- Covers the belts and pulleys on one side of a pool robot, and is the face that the owner sees.
- Datum: mid-robot at floor level; x along, h up, z outward. The side plate's outer face is z = 170.
- Pulley flanges, 54 mm across, turn at (±150.25, 45) and reach z = 197.4; a belt ledge at h 22 to 25 reaches z = 197.5.
- That ledge has slots 12 mm wide at x = ±56, z 182 to 188.2.
- The track, a belt at z 180.5 to 195.5, joins the pulleys and runs under the ledge, down to h = 17.5.
- Plate posts have 4.7 mm holes at (±95, 48), opening at z = 185.
- 3.5 mm screws come from inside the robot at (±104, 189), through plate cups whose floor is z = 165.
- A separate trim fills the top middle, |x| under 86 and h over 150.
- The lids' hinge pins, 6.8 mm thick, lie at (±136.4, 182.8) in plate notches that open upward, and reach z = 172.8. This cover's rim must keep them in.
- A cable leaves at (-12.6, 112). The handle arm swings about (11, 172.5), its inner face at z = 190.
- Sun, chlorine, knocks against pool walls. 40,000 a year.

This piece lives in the sun, so it is ASA, injection moulded with a 2.3 mm face. The face stands at z = 202, which leaves 2.3 mm between its inside and the turning pulley flanges. Above h = 72 it leans inward, so that the handle arm passes outside it.

A large opening in the middle lets the cable out, and its edges slope to follow the shell. The rim is left off round the pulleys and along the track, where it would touch them. At the top corners it passes close over the lids' hinge pins and shuts their notches.

No screw shows. Two hooks, 10.6 mm wide, catch in the ledge's slots, and two pegs enter the plate's posts. The cover then swings shut, and two screws from inside pull on long bosses at the top. To remove it, the top is swung out and the hooks lift free. One slide in the mould forms the hooks' barbs; everything else draws straight.

CAD program (FreeCAD, mm):

```python
"""Side cover."""

import math

import FreeCAD as App
import Part
from FreeCAD import Vector

WALL = 2.5
RIB_COVE = 0.8
BAY_IN = 155
PROUD_ROOF = [(163, 137, 80), (138.3, 197.9, 40.5), (0, 217.5, 750)]
LEDGE_X = 74
LEDGE_H = (22, 25)
HOOK_X, HOOK_SLOT = 56, (182, 188.2)
POSTS = [(x, 48) for x in (-95, 95)]
COVER_BASE, COVER_RIM, COVER_OUT, COVER_WALL = 170.2, 175, 202, 2.3
COVER_EDGE = [(193, 17, 24), (193, 72, 26), (172, 99, 24), *PROUD_ROOF]
COVER_FACE = [(179, 17.5, 22), (179, 66, 20), (148, 89, 14), (139, 112, 40), (122, 171, 26), (0, 186, 700)]
WINDOW_FOOT = [(104, 95, 6), (116, 120, 10), (109, 171, 14)]
WINDOW_MOUTH = [(120, 73, 14), (145, 100, 16), (128, 198, 34)]
LEAN = [(72, COVER_OUT), (209, 175.5)]
TRIM_X = 86
TRIM_FOOT = 150
COVER_SCREWS = [(x, 189) for x in (-104, 104)]
COVER_SEAT = 165
PILOT = {2.9: 2.3, 3: 2.4, 3.5: 2.8, 4.2: 3.35}


def outline(corners, z=0):
    """A closed wire through corners (x, y) or (x, y, radius), at a height."""
    if sum(a[0] * b[1] - a[1] * b[0] for a, b in zip(corners, [*corners[1:], corners[0]])) < 0:
        corners = corners[::-1]
    points, runs, edges = [Vector(c[0], c[1], z) for c in corners], [], []
    for k, corner in enumerate(corners):
        radius, p = corner[2] if len(corner) > 2 else 0, points[k]
        if not radius:
            runs.append((p,))
            continue
        back, on = (points[k - 1] - p).normalize(), (points[(k + 1) % len(points)] - p).normalize()
        half = math.acos(back.dot(on)) / 2
        reach = radius / math.tan(half)
        runs.append((p + back * reach, p + (back + on).normalize() * (radius / math.sin(half) - radius), p + on * reach))
    for run, following in zip(runs, runs[1:] + runs[:1]):
        if len(run) == 3:
            edges.append(Part.Arc(*run).toShape())
        if (following[0] - run[-1]).Length > 1e-6:
            edges.append(Part.LineSegment(run[-1], following[0]).toShape())
    return Part.Wire(edges)


def both_sides(half):
    """The corners of a symmetric outline, from those of its right half, bottom to top."""
    return [*half, *((-x, *rest) for x, *rest in reversed(half) if x)]


def inset(corners, by):
    """Corners that run anticlockwise, moved inward."""
    points, moved = [Vector(c[0], c[1], 0) for c in corners], []
    for k, corner in enumerate(corners):
        a, b = (points[k] - points[k - 1]).normalize(), (points[(k + 1) % len(points)] - points[k]).normalize()
        p = points[k] + Vector(-a.y - b.y, a.x + b.x, 0) * (by / (1 + a.dot(b)))
        moved.append((p.x, p.y, *(max(r - by * math.copysign(1, a.cross(b).z), 0.5) for r in corner[2:])))
    return moved


ALONG = App.Rotation(Vector(1, 1, 1), 120)  # sketches across the x axis: (y, z)


def pad_along(corners, x0, x1):
    """Extrudes an outline with corners (y, z) from x0 up to x1."""
    face = Part.Face(outline(corners))
    face.Placement = App.Placement(Vector(x0, 0, 0), ALONG)
    return face.extrude(Vector(x1 - x0, 0, 0))


def lean_of(length, draft=0.5):
    return length * math.tan(math.radians(draft))


def pegs(places, z0, z1, d, draft=1.0):
    """Round bosses or holes, d across at z0, that narrow by the draft toward z1."""
    high, way = abs(z1 - z0), Vector(0, 0, math.copysign(1, z1 - z0))
    return [Part.makeCone(d / 2, d / 2 - lean_of(high, draft), high, Vector(x, y, z0), way) for x, y in places]


def pilots(places, z0, z1, screw):
    """Cored holes for thread-forming screws; they have the pilot's size half way down."""
    return pegs(places, z0, z1, PILOT[screw] + lean_of(abs(z1 - z0), 0.6), 0.6)


def roots(body, places, low, high):
    """The edges round the feet of bosses, between two heights."""
    return [
        e for e in body.Edges
        if all(low < v.Z < high for v in e.Vertexes)
        and any(math.hypot(e.CenterOfMass.x - x, e.CenterOfMass.y - y) < 4 for x, y in places)
    ]


def trim_box(end):
    return Part.makeBox(2 * end, 230 - TRIM_FOOT, 50, Vector(-end, TRIM_FOOT, 160))


def leaning_face(depth):
    """What lies behind the cover's face, which is upright below and leans in above."""
    (h0, z0), (h1, z1) = LEAN
    down = COVER_WALL * depth
    return pad_along([(0, 160), (225, 160), (225, z1 + (z1 - z0) / (h1 - h0) * (225 - h1) - down), (h0, z0 - down), (0, z0 - down)], -200, 200)


def side_skin(depth):
    """Cover and trim as one body: their outside at depth 0, their inside at depth 1."""
    inward, down = 2.1 * depth, 1.3 * depth
    rows = ((COVER_EDGE, 0, COVER_BASE - depth), (COVER_EDGE, 0.15, COVER_RIM - down), (COVER_FACE, 0, COVER_OUT + 0.5 - down))
    skin = Part.makeLoft([outline(inset(both_sides(c), inward + more), z) for c, more, z in rows], True, True)
    skin = skin.common(leaning_face(depth))
    rows = ((WINDOW_FOOT, 0.1, COVER_BASE - 2), (WINDOW_FOOT, 0, COVER_BASE + 1.4 - 0.9 * depth), (WINDOW_MOUTH, 0, COVER_OUT + 1.5 - down))
    window = Part.makeLoft([outline(inset(both_sides(c), more - inward), z) for c, more, z in rows], True, True)
    return skin.cut(window)


def pulley_room():
    """Where the cover's rim is left off, round the pulleys and along the track."""
    inner = COVER_OUT - COVER_WALL
    room = pad_along([(-40, 140), (47, 140), (47, 193), (44, inner), (-40, inner)], -250, 250)
    sides = [
        pad_along([(40, 140), (91, 140), (91, COVER_BASE - 1), (66, 193), (40, 193)], x0, x1)
        for x0, x1 in ((-250, -152), (152, 250))
    ]
    return room.fuse(sides).removeSplitter()


def cover_room():
    """The inside of the cover, rounded where its face bends, and where it meets the flanks and the window's slope."""
    end = TRIM_X - 1
    room = side_skin(1)
    bend = [
        e for e in room.Edges
        if abs(e.CenterOfMass.y - LEAN[0][0]) < 0.01
        and abs(e.CenterOfMass.z - (COVER_OUT - COVER_WALL)) < 0.01
        and e.Length > 200
    ]
    room = room.makeFillet(5, bend)
    room = room.cut(trim_box(end))
    rim = []
    for face in room.Faces:
        u0, u1, v0, v1 = face.ParameterRange
        if face.normalAt((u0 + u1) / 2, (v0 + v1) / 2).z > 0.95:
            rim.extend(face.Edges)
    rim = [
        e for e in rim
        if sum(e.isSame(other) for other in rim) == 1 and abs(abs(e.CenterOfMass.x) - end) > 0.01
    ]
    return room.makeFillet(2, rim)


inner, top = COVER_OUT - COVER_WALL, LEDGE_H[1] - lean_of(HOOK_SLOT[1] - BAY_IN - WALL) + 0.02

# they catch in the ledge's slots, and lift out when the cover's top is swung outward
hook_profile = pad_along([(top, inner + 0.5), (top, 188.1), (top - 0.7, 188.1), (top - 0.7, 187), (top + 0.3, 183), (top + 1.3, 183), (top + 1.7, inner + 0.5)], -LEDGE_X, LEDGE_X)
hooks = []
for x in (-HOOK_X, HOOK_X):
    tip = 5.3 - lean_of(inner + 0.5 - 183, 1.0)
    corners = [(x - tip, 183), (x + tip, 183), (x + 5.3, inner + 0.5), (x - 5.3, inner + 0.5), (x - tip, 183)]
    blank = Part.Face(Part.makePolygon([Vector(a, top - 3, z) for a, z in corners])).extrude(Vector(0, 7, 0))
    hooks.append(blank.common(hook_profile))

cover = side_skin(0)
cover = cover.cut(cover_room())
cover = cover.cut(pulley_room())
cover = cover.cut(trim_box(TRIM_X)).removeSplitter()
cover = cover.fuse(pegs(COVER_SCREWS, 178.2, COVER_SEAT, 8.6)).removeSplitter()
cover = cover.makeFillet(RIB_COVE, roots(cover, COVER_SCREWS, 175.5, 178.1))
cover = cover.cut(pilots(COVER_SCREWS, COVER_SEAT, 176.3, 3.5))
cover = cover.fuse(pegs(POSTS, inner + 0.5, 177, 4.5, 0.5)).removeSplitter()
cover = cover.makeFillet(RIB_COVE, roots(cover, POSTS, inner - 0.01, inner + 0.01))
cover = cover.fuse(hooks).removeSplitter()

result = cover
Part.show(result)
```
